- Give a rotary shaft seal a lasting track at the base joint of a welding robot.
- The shoulder casting has an aluminium seat, 122 mm in diameter and 9.5 mm long, against a face. This part must be replaceable without harming the casting.
- The seal is rubber, for a 125 mm shaft. Its lip touches 2 to 2.5 mm from the seat's free end.
- The part enters the seal free end first, when the link is lowered on.
- Motion: back and forth through ±175°, up to 120°/s.
- Metal dust and water outside; the joint must reach IP67.
- 200 a year.

At 120°/s the lip slides at only 2.09 x 0.0625 = 0.13 m/s, so heat is no concern. Grit under the lip is, and it would soon groove bare aluminium. The sleeve is therefore 420 stainless steel, which resists water and can be hardened.

It is parted off a tube and turned, with 0.3 mm left on the faces of bore and track, then hardened. So thin a ring can warp and grow in hardening by more than its play on the seat, so the bore is ground to size afterwards, and the track is plunge-ground to 125 mm. Plunge grinding leaves no spiral marks that could pump water past the lip.

- The bore is 122.08 mm. The 0.08 mm of play takes retaining compound, so the thin ring isn't stretched by a press fit and can be removed with heat. The heat must be quick and on the ring alone, as from an induction coil: aluminium grows about twice as much as this steel, so a seat that gets as hot would grip the ring.
- This leaves a wall of about 1.5 mm.
- The full 9.5 mm of the seat is used.
- The free end tapers by 1 mm on the diameter over 1.5 mm. The lip rides up this slope during assembly, and then rests beyond it on the ground track.
- The end's 124 mm edge has a radius of 0.8 mm, which starts at 122.8 mm. A free lip is some 2 mm tighter than its shaft, about 123 mm here, so it would meet a sharp edge before the slope and could be cut. The radius is turned with the slope, and polished after the grinding.

The model, in build123d:

```python
"""Wear sleeve 32."""

from types import SimpleNamespace
from build123d import *

SEAM_GAP = 1
SEAT_PLAY = 0.08
DOWEL_PLAY = 0.05  # a dowel beside a pilot is pressed into one piece, and the hub, forearm or head bracket slips over it
RUN_GAP = 0.5
BEARING_LIP, SPRING_HEIGHT, CARRIER_SPIGOT, CARRIER_REBATE = 1, 1.2, 2, 1.5
CLIP_ROOM = 2.5
INPUT_SEAL_T = 4
SLEEVE_T = 1.5
TIP_RADIUS = 0.8  # polished; it starts at a smaller diameter than the seal's free lip
RING_T, RING_HUB, READER_T = 1.5, 3.5, 1.5  # encoder
TIE_NECK = 4
LINER_WALL = 0.5
LINER_END_PLAY = 0.6
GUIDE_LIP = 1
BOARD_T = 1.6
BOARD_GAP = 4
SPOT_DEPTH = 2


def joint_size(**sizes):
    """A cartridge's sizes, with the levels of its stack worked out from the reducer backward.

    name is the size of its reducer, motor that of its motor and brake, and rear that of its carrier, encoder and drive."""
    s = SimpleNamespace(**sizes)
    s.bore, s.race, s.race_width = s.bearing
    s.nose, s.tail, s.hollow = s.bore - 1, s.bore - 2, s.tube[0] + 2 * RUN_GAP  # motor shaft
    s.hexagon = s.nose + 5  # brake hub
    s.track, s.mouth, s.seal_width = s.seal
    s.hub, s.hub_tip, s.throat = s.track - 2 * SLEEVE_T, s.seam - s.seal_width - RUN_GAP, s.od + RUN_GAP
    s.hub_floor = s.hub_back - SPOT_DEPTH
    s.wave_hub, s.seal_bore = s.input_seal
    s.cam_back = INPUT_SEAL_T + RUN_GAP - s.depth
    s.gear_face = s.cam_back + s.cam + RUN_GAP
    s.wave_end = s.gear_face + INPUT_SEAL_T
    s.keeper_seat = s.keeper[1] - s.flange + RUN_GAP
    s.recess = -s.depth - RUN_GAP
    s.front = s.recess - BEARING_LIP
    s.collar = s.front - s.race_width
    s.wall = s.collar - CLIP_ROOM
    s.stack_top = s.wall - 1 - s.heads
    s.stack_end = s.stack_top - s.stack
    s.coil_end = s.stack_end - s.heads
    s.carrier = s.coil_end - 1.5
    s.housing_end = s.carrier - CARRIER_SPIGOT
    s.rear_bearing = s.carrier - s.race_width
    s.spring = s.rear_bearing - SPRING_HEIGHT
    s.back = s.rear_bearing - 2.5
    s.brake_hub_end = s.rear_bearing - s.brake_hub
    s.rebate = s.back + CARRIER_REBATE
    s.brake_end = s.back - s.brake_length
    s.tail_end = s.brake_end - RUN_GAP - RING_HUB - RING_T
    s.reader = s.tail_end - RUN_GAP
    s.code_face = s.reader - READER_T - RUN_GAP
    s.tube_bearing = s.code_face - RING_T - RUN_GAP - s.race_width
    s.plate = s.tube_bearing - BEARING_LIP
    s.tube_end, s.board = s.plate - RING_HUB, s.plate - BOARD_GAP
    s.encoder_seat = s.housing_end - RUN_GAP - s.encoder_screw[1]
    s.reader_d = s.rear_pcd - s.window + 3
    s.reader_pcd = s.reader_d - 9
    s.coil_r = (s.stator / 2 - s.rim + s.stator_bore / 2 + 1.3) / 2
    s.out_bore = s.wave_hub + 1
    s.anchor_r = s.out_bore / 2 + 3
    s.tube_flange = 2 * s.anchor_r + 7
    s.dowel_angle, s.dowel_hole = 180 / s.out_screws, s.dowel[0] + DOWEL_PLAY
    s.front_tie, s.rear_tie = s.out + s.anchor_tie, s.board - BOARD_T - s.plate_tie
    s.liner, s.liner_length = s.wire_hole + 2 * LINER_WALL, round(s.front_tie - s.rear_tie - TIE_NECK - 2 * GUIDE_LIP - LINER_END_PLAY)
    return s


LARGE = joint_size(  # J1
    name="32", motor="32", rear="32", ratio=120, od=142, pcd=132, screw=(5, 35), pin=(5, 20), keeper=(3, 12), lug=19, ring=24, pilot=100, depth=10, wave=80, cam=11, input_seal=(28, 35),
    out_d=110, out=30, out_pcd=86, out_screws=12, out_screw=(6, 20), dowel=(5, 12), seal=(125, 145, 8), seam=34,
    flange=7, seat=11, seat_bore=116, hub_back=44, hub_hole=64, spot=100,
    stator=100, stack=25, heads=6, stator_bore=75, rim=2.5, rotor_bore=62, lead=2, leads=6, notch=16, housing=114, rear_pcd=107, rear_screw=(3, 12),
    bearing=(25, 37, 7), inner_ring=28.8, washer=(31, 36.5), washer_t=0.4, brake_d=83.5, brake_length=18, brake_hub=18, brake_pcd=76, brake_screw=(3, 25), code_ring=44, window=20, encoder_screw=(3, 35),
    tube=(19, 16), board_d=114, socket_r=36, motor_r=39, gap_pad=(22, 14, 38), board_screw=(3, 6), bridge=8, bridge_screw=(3, 10), wire_hole=9, anchor_tie=20, plate_tie=30)


def half_section(points):
    """The sketch of a turned piece, from (diameter, z) corners; a third number is a chamfer."""
    flat, outline = [Vector(d / 2, 0, z) for d, z, *_ in points], []
    for k, (corner, (_, _, *edge)) in enumerate(zip(flat, points)):
        outline += [corner + (flat[n % len(flat)] - corner).normalized() * edge[0] for n in (k - 1, k + 1)] if edge else [corner]
    return Face(Wire.make_polygon(outline))


def wear_sleeve_profile(s, stock=0):
    """The joint seal's lip runs on it, and rides up its long lead-in."""
    length, outside, bore = s.seam + SEAM_GAP - s.hub_tip, s.track + 2 * stock, s.hub + SEAT_PLAY - 2 * stock
    return [(bore, length), (outside, length), (outside, 1.5), (outside - 1, 0), (bore, 0)]


s = LARGE
profile = wear_sleeve_profile(s)

with BuildPart() as piece:
    revolve(half_section(profile), Axis.Z)
    fillet(piece.edges().group_by(Axis.Z)[0].sort_by(SortBy.LENGTH)[-1], TIP_RADIUS)

result = piece.part
```
